Please design the sliding pin of a drone's payload release. A 6 kg load hangs on it by a cord or steel ring; a link pulls it back 21.4 mm and the load drops.

Measure from the link's pivot on the pin, toward the tip, with the pin closed. Dry PTFE-lined bushes of 4.0 mm bore lie at 3.3 to 13.3, 15.8 to 18.8 and 27.8 to 30.8 mm. The load, 59 N, hangs in the gap between the last two. The frame ends at 32.8 mm, and the closed tip must show at least 5 mm beyond it. Drawn back, it must leave the gap free, then find the far bush again, perhaps with a load still on it.

The link is 0.6 mm thick, with an end 3.6 mm across and an eye of 1.7 mm. It pulls with up to 37 N, at 22 to 36° to the pin. Dust, no grease. 1,500 a year.

The two ends of travel set the length. The tip must reach at least 37.8 mm to be seen, and at most 40.2 to clear the gap when drawn back; I take 39. At 3.9 mm diameter it has 0.1 mm of play in the bushes, and 59 N bends it at about 90 MPa at most, as its tip leaves the far bush.

Friction matters more, so it is 303 stainless ground rod, turned at the ends, polished and hard-chromed; a steel ring could gall on bare stainless. The nose tapers at 10° over 2 mm, to lift a sagging pin into the far bush.

The tail runs 3 mm past the pivot and is forked 0.8 mm wide for the link, with a cone to lead it in. The fork's root stops the link with its eye at the cross hole. That hole is 1.5 mm for a stock spring pin, drilled from a flat that also clocks the part.

The model, in FreeCAD:

```python
"""Release pin. The origin is on the link's pivot, and the tip points to -x; y is up, and the cross hole runs along z."""

import math
import FreeCAD as App
import Part
from FreeCAD import Vector

BREAK = 0.3  # chamfer round both ends
BUSH_BORE = 4
PIN_D, PIN_REACH, PIN_TAIL = BUSH_BORE - 0.1, 39, 3
TAPER_L, TAPER_ANGLE = 2, 10  # the nose lifts a loaded pin into the far bush
FORK_W, FORK_FLAT, FORK_MOUTH = 0.8, 1.6, 2
WRIST_D = 1.5
WRIST_MOUTH = 1.9  # leads the spring pin in
SMALL_END_D = 3.6
FORK_DEPTH = PIN_TAIL + SMALL_END_D / 2 + 0.1  # the fork's root stops the link with its eye at the cross hole
TIP_R = PIN_D / 2 - (TAPER_L - BREAK) * math.tan(math.radians(TAPER_ANGLE))
NOSE_PROFILE = [(-PIN_REACH, TIP_R - BREAK), (BREAK - PIN_REACH, TIP_R), (TAPER_L - PIN_REACH, PIN_D / 2)]  # x and radius
TAIL_PROFILE = [(PIN_TAIL - BREAK, PIN_D / 2), (PIN_TAIL, PIN_D / 2 - BREAK), (PIN_TAIL, FORK_MOUTH / 2)]

profile = NOSE_PROFILE + TAIL_PROFILE + [(PIN_TAIL - FORK_MOUTH / 2, 0), (-PIN_REACH, 0)]
points = [Vector(x, r, 0) for x, r in profile]
pin = Part.Face(Part.makePolygon(points + points[:1])).revolve(Vector(0, 0, 0), Vector(1, 0, 0), 360)

# fork, with a flat to drill on and to clock it by; the cone in the tail leads the link in
for z in (0, FORK_FLAT + FORK_W / 2):
    corner = Vector(PIN_TAIL - FORK_DEPTH, -BUSH_BORE / 2, z - FORK_W / 2)
    pin = pin.cut(Part.makeBox(FORK_DEPTH, BUSH_BORE, FORK_W, corner))

wrist_top = Vector(0, 0, FORK_FLAT)
down = Vector(0, 0, -1)
pin = pin.cut(Part.makeCylinder(WRIST_D / 2, PIN_D, wrist_top, down))
pin = pin.cut(Part.makeCone(WRIST_MOUTH / 2, 0, WRIST_MOUTH / 2, wrist_top, down))

result = pin
Part.show(result)
```
